Two of these moving contacts work side by side in each pole of a 250 A knife switch, and bridge two fixed contacts that lie diagonally across the shaft.

- Each is held at its middle by a 2.5 mm pin on the shaft axis, in a slot 17.6 mm wide. A rib keeps the open pair 2.5 mm apart.
- The fixed contacts are 3 mm copper, bevelled to about 2.2 mm at the leading corner. Their edges lie 18.5 mm above and below the axis.
- The pair turns from level (off) to 45°. At off each air gap must be at least 8 mm.
- A leaf spring presses with about 40 N at 25 mm to either side of the pin.
- Steel arc plates stand round the tips' path, with notches 15 mm wide whose roots are 43 mm from the axis.
- 8 kA short-time current; 20,000 operations, with contact grease.
- Annual need: 180,000.

Current and wear both pass through this piece, so it is plain copper, 2.5 mm thick. A progressive die pierces, trims and flares it, and tumbling takes off burrs that would score the contacts.

Width is a balance. At 17 mm, the edges lie 8.5 mm from the axis at off, which leaves gaps of 18.5 − 8.5 = 10 mm. Beside the 2.7 mm pin hole the pair still has 2 × 14.3 × 2.5 = 71 mm², or 3.5 A/mm².

The blade reaches 37 mm each way. At 45° the tip is 37 × 0.707 = 26.2 mm above the axis, 7.7 mm past the fixed contact's edge, and it clears the notch roots by 6 mm.

The middle 11 mm is flat. Outside it both long edges flare by 8°, which opens the pair's mouth from 2.5 to 3.3 mm, so it rides onto the bevelled copper instead of butting.

Fault current runs the same way in both blades. They attract each other and grip harder.

The model, in FreeCAD:

```python
"""Blade. A shallow channel: its flared edges lead it onto the fixed contacts."""

import FreeCAD as App
import Part
from FreeCAD import Vector
from math import cos, radians, sin, tan

BODY = 89
BLADE_R, BLADE_W, BLADE_T, BLADE_FLAT, BLADE_TIP_W, FLARE, BLADE_BEND = 37, 17, 2.5, 11, 6, 8, 2  # a pair carries 250 A in 71 mm2 beside its pin
PIN_HOLE = 2.7


def both_sides(right):
    """Corners (x, y, radius) of an outline, from its right half."""
    return right + [(-x, y, r) for x, y, r in reversed(right)]


def prism(corners):
    """A solid from corners (x, y, radius), BODY to each side of the XY plane."""
    points = [Vector(x, y, -BODY) for x, y, r in corners]
    solid = Part.Face(Part.makePolygon(points + points[:1])).extrude(Vector(0, 0, 2 * BODY))
    for x, y, r in corners:
        if r:
            edges = [e for e in solid.Edges if e.CenterOfMass.distanceToPoint(Vector(x, y, 0)) < 1e-4]
            solid = solid.makeFillet(r, edges)
    return solid


BLADE_RISE = (BLADE_W - BLADE_FLAT) / 2 * tan(radians(FLARE))


def blade_plan(half):
    side = [(BLADE_R - (BLADE_W - BLADE_TIP_W) / 2, half, 3), (BLADE_R, BLADE_TIP_W / 2, 1.2)]
    return both_sides(side + [(x, -y, r) for x, y, r in reversed(side)])


def blade_section():
    """Corners of the bent sheet, its ends square to the flared edges."""
    t = BLADE_T
    r = BLADE_BEND
    miter = t / 2 * tan(radians(FLARE / 2))
    dx, dy = t / 2 * sin(radians(FLARE)), t / 2 * cos(radians(FLARE))
    return both_sides([
        (BLADE_FLAT / 2 + miter, -t / 2, r + t),
        (BLADE_W / 2 + dx, BLADE_RISE - dy, 0),
        (BLADE_W / 2 - dx, BLADE_RISE + dy, 0),
        (BLADE_FLAT / 2 - miter, t / 2, r),
    ])


plan = prism(blade_plan(BLADE_W / 2))
pin_hole = Part.makeCylinder(PIN_HOLE / 2, 2 * BODY, Vector(0, 0, -BODY))

# the section is drawn in XY, then turned so that x, y, z run along y, z, x
sheet = prism(blade_section())
sheet.Placement = App.Placement(Vector(0, 0, 0), App.Rotation(Vector(1, 1, 1), 120))

result = sheet.common(plan).cut(pin_hole)
Part.show(result)
```
